This bracket links the two servos at each shoulder of our desktop humanoid. One shape should serve left and right: 120 a year.

Origin: middle of the roll servo; x outward, y back, z up, in mm.

- Roll servo: shaft along y. Its 20 mm discs face outward at y ±18.75, with four M3 threads on a 14 mm circle. Case: faces at y ±15.5, outer corners 15.2 from the shaft.
- Pitch servo in the arm: shaft along x at z 0. Its driven disc, with the same pattern, faces inward at x 21.25. A 2 mm key must reach its centre screw.
- Torso plates hold the roll servo up to x −5.8, at y ±18, z −15 to 13. Above that they slope back to x −7.5 at z 18, under a deck notched to x −9. The shelf below slopes from x 5.5 out to x 9.5 at z −16.25. The arm swings 20 degrees in and 80 out.

The arm lifts 0.1 kg; blocked, it brings 4.9 N·m about either shaft.

Stall torque about two crossed shafts governs this bracket, not the 0.1 kg payload. It is a U, alike in front and behind, so half a turn makes it fit the other shoulder.

The cheeks are 3 mm thick over the discs. Four M3 screws carry 175 N each at stall, which is 19 MPa on 3 × 3 mm. Inside, a bore of 15.6 mm radius clears the servo's corners by 0.4 mm. The material left round it forms haunches that stiffen the cheeks and give each disc a round seat.

The web is 5.65 mm thick at the height of the shafts. Each pitch screw has its own pocket with 4 mm under the head, so the web stays whole between them, and a 4 mm centre hole admits the key. The haunch is cut away above, to clear the torso's plates when the arm is raised.

I print it solid in PETG on its flat lower edge, so that the layers run round the U. I estimate that a stall uses up its strength, so this needs a test.

CAD program (FreeCAD, mm):

```python
"""Shoulder fork."""

import math
import FreeCAD as App
import Part
from FreeCAD import Vector

SHOULDER_X = 55
ARM_X = 95
DISC_FACE = 18.75
DISC_D = 20
DISC_CIRCLE = 14
LEAD_IN = 0.4
CHEEK = 3
CHEEK_R = 10.5
FORK = DISC_FACE + CHEEK
DISC_PLAY = 0.15
HAUNCH = 15.9
M3_FIT = 3.1
CENTRE_HOLE = 7
SWING = 15.6
THICK_CHEEK = CHEEK + 1  # under the longer disc screws
M3_HEAD_ROOM = 6.2
INSERT_D = 4
SHOULDER_WEB_HALF = 11.5
SHOULDER_HAUNCH = [(8.3, 5.8), (13.5, 7.8)]  # its upper edge, which clears the frame when the arm is raised

# Each seat has its z axis along the servo's, towards the gear
ROLL_SEAT = App.Placement(Vector(0, 0, 0), App.Rotation(Vector(1, 0, 0), 90))
ARM_SEAT = App.Placement(Vector(ARM_X - SHOULDER_X, 0, 0), App.Rotation(Vector(0, 1, 0), -90))
DISC_HOLES = [(DISC_CIRCLE / 2, 0), (0, DISC_CIRCLE / 2), (-DISC_CIRCLE / 2, 0), (0, -DISC_CIRCLE / 2)]


def round_end(before, after, r, centre=(0, 0)):
    """An anticlockwise arc about centre, tangent to the lines from before and to after."""
    def touch(point, way):
        du, dv = point[0] - centre[0], point[1] - centre[1]
        return math.atan2(dv, du) + way * math.acos(r / math.hypot(du, dv))

    start = touch(before, 1)
    sweep = (touch(after, -1) - start) % math.tau
    return [(centre[0] + r * math.cos(start + sweep * t), centre[1] + r * math.sin(start + sweep * t)) for t in (0, 0.5, 1)]


def prism(points, direction):
    """Extrudes a closed outline of straight lines."""
    return Part.Face(Part.makePolygon(points + points[:1])).extrude(direction)


def rounds(seat, centres, d, start, end):
    """Bosses or holes between two heights over a seat."""
    return [Part.makeCylinder(d / 2, end - start, Vector(u, v, start)).transformed(seat.toMatrix()) for u, v in centres]


def disc_holes(seat):
    """The servo disc's pattern: four fitted M3 on a 14 circle, and a way to the centre screw."""
    return rounds(seat, DISC_HOLES, M3_FIT, -FORK, FORK) + rounds(seat, [(0, 0)], CENTRE_HOLE, -FORK, FORK)


def swing_room(seat):
    """In a solid fork: room for the servo to swing, which leaves haunches with a round seat for each disc."""
    return (rounds(seat, [(0, 0)], 2 * SWING, -HAUNCH, HAUNCH)
            + rounds(seat, [(0, 0)], DISC_D + 2 * DISC_PLAY, -DISC_FACE, DISC_FACE))


def sunk_disc_screws(seat, cheek):
    """A thick web on a servo's driven disc: each screw head has a pocket of its own, and the web is whole between them."""
    return (rounds(seat, DISC_HOLES, M3_FIT, DISC_FACE, DISC_FACE + cheek)
            + rounds(seat, DISC_HOLES, M3_HEAD_ROOM, DISC_FACE + cheek, DISC_FACE + SWING)
            + rounds(seat, [(0, 0)], INSERT_D, DISC_FACE, DISC_FACE + SWING))  # a key reaches the centre screw


def fork_lead_in(shape):
    """Chamfers the inside of the round cheek ends that slide over a servo's discs. The idler disc floats 0.3 on its boss, and takes up the print's scatter."""
    tips = [Vector(0, side * DISC_FACE, 0) for side in (-1, 1)]
    arcs = [e for e in shape.Edges
            if isinstance(e.Curve, Part.Circle)
            and e.Curve.Radius > CHEEK_R - DISC_PLAY
            and any((e.Curve.Center - tip).Length < 0.01 for tip in tips)]
    return shape.makeChamfer(LEAD_IN, arcs)


web = ARM_X - SHOULDER_X - FORK

before = (web + CHEEK, SHOULDER_WEB_HALF)
after = (CHEEK, -SHOULDER_WEB_HALF)
a, b, c = [Vector(x, -FORK, z) for x, z in round_end(before, after, CHEEK_R)]
sides = Part.makePolygon([
    c,
    Vector(after[0], -FORK, after[1]),
    Vector(web + CHEEK, -FORK, -SHOULDER_WEB_HALF),
    Vector(before[0], -FORK, before[1]),
    a,
])
profile = Part.Wire([Part.Arc(a, b, c).toShape()] + sides.Edges)
fork = Part.Face(profile).extrude(Vector(0, 2 * FORK, 0))  # flat below, to lie on the bed

for room in swing_room(ROLL_SEAT):
    fork = fork.cut(room)

opening = [(0, 0), *SHOULDER_HAUNCH, (web, SHOULDER_WEB_HALF), (web, FORK), (-FORK, FORK), (-FORK, -FORK), (CHEEK, -FORK)]
fork = fork.cut(prism([Vector(x, -DISC_FACE, z) for x, z in opening], Vector(0, 2 * DISC_FACE, 0)))

for way in (-1, 1):
    corner = [
        Vector(web + CHEEK, way * FORK, -FORK),
        Vector(web + CHEEK - 1.5, way * FORK, -FORK),
        Vector(web + CHEEK, way * (FORK - 1.5), -FORK),
    ]
    fork = fork.cut(prism(corner, Vector(0, 0, 2 * FORK)))

fork = fork_lead_in(fork.removeSplitter())

for hole in disc_holes(ROLL_SEAT) + sunk_disc_screws(ARM_SEAT, THICK_CHEEK):
    fork = fork.cut(hole)

result = fork.removeSplitter()
Part.show(result)
```
